The driving cameras of a small outdoor robot look out through its front and rear walls. This part carries a camera and its glass, and closes the opening. Eighty are needed a year.

Take the lens axis as datum, x across and y up. The wall is a flat band 52 mm high with an opening 30 wide and 26 high. Around it are six M3 threads, at x ±28 and y −19, 0 and 19. The camera body measures 26 × 22 mm and sits behind, inside the opening. It has a 2 mm long M12 × 0.5 male thread round its lens. The glass is 21.6 × 19.6 × 2 mm, its corners rounded to a radius of 2.5 mm, and belongs in front of the lens.

The robot bumps into walls and kerbs, so the glass must not be the first thing to touch. Rain and mud must stay out.

The camera has its own thread, so the plate can be both its mount and its window frame. I mill it from 6061-T6: a fine M12 × 0.5 thread and a flat glass seat are easy in metal, and 80 a year needs no mould.

The plate is 66 × 47 × 5 mm. It overlaps the opening by 18 mm at the sides and 10.5 mm above and below, which leaves a broad face for sealant, and it stays within the 52 mm band.

A pocket of 22 × 20 mm, 3 mm deep, takes the glass with 0.2 mm all round for adhesive. The glass then lies 1 mm below the front face, so a flat obstacle meets the metal first. The 2 mm left under the pocket matches the length of the camera's thread.

Six 3.4 mm holes match the wall's threads.

CAD program (build123d, mm):

```python
"""Camera plate."""

from build123d import *

CAMERA_PLATE_SCREWS = [(x, y) for x in (-28, 28) for y in (-19, 0, 19)]
CLEARANCE = {2.5: 2.9, 3: 3.4, 4: 4.5, 5: 5.5, 6: 6.6}
Z = Vector(0, 0, 1)
BELOW = (Align.CENTER, Align.CENTER, Align.MAX)
CUT = Mode.SUBTRACT


def at_z(z, spots):
    return [(x, y, z) for x, y in spots]


def pad(width, height, radius, plane=Plane.XY, spots=((0, 0),)):
    with BuildSketch(plane) as sketch:
        with Locations(*spots):
            RectangleRounded(width, height, radius)
    return sketch.sketch


def holes(spots, out, d, depth, lead_in=0):
    """Holes whose mouths lie at the spots and look along `out`."""
    with Locations(*[Plane(spot, z_dir=out).location for spot in spots]):
        Cylinder(d / 2, depth, align=BELOW, mode=CUT)
        if lead_in:
            Cone(d / 2, d / 2 + lead_in, lead_in, align=BELOW, mode=CUT)


with BuildPart() as piece:
    extrude(pad(66, 47, 4), 5)
    extrude(pad(22, 20, 2.5, Plane.XY.offset(2)), 3, mode=CUT)  # seat of the window
    holes([(0, 0, 5)], Z, 12, 5)  # M12 x 0.5 lens mount
    holes(at_z(5, CAMERA_PLATE_SCREWS), Z, CLEARANCE[3], 5)

result = piece.part
```
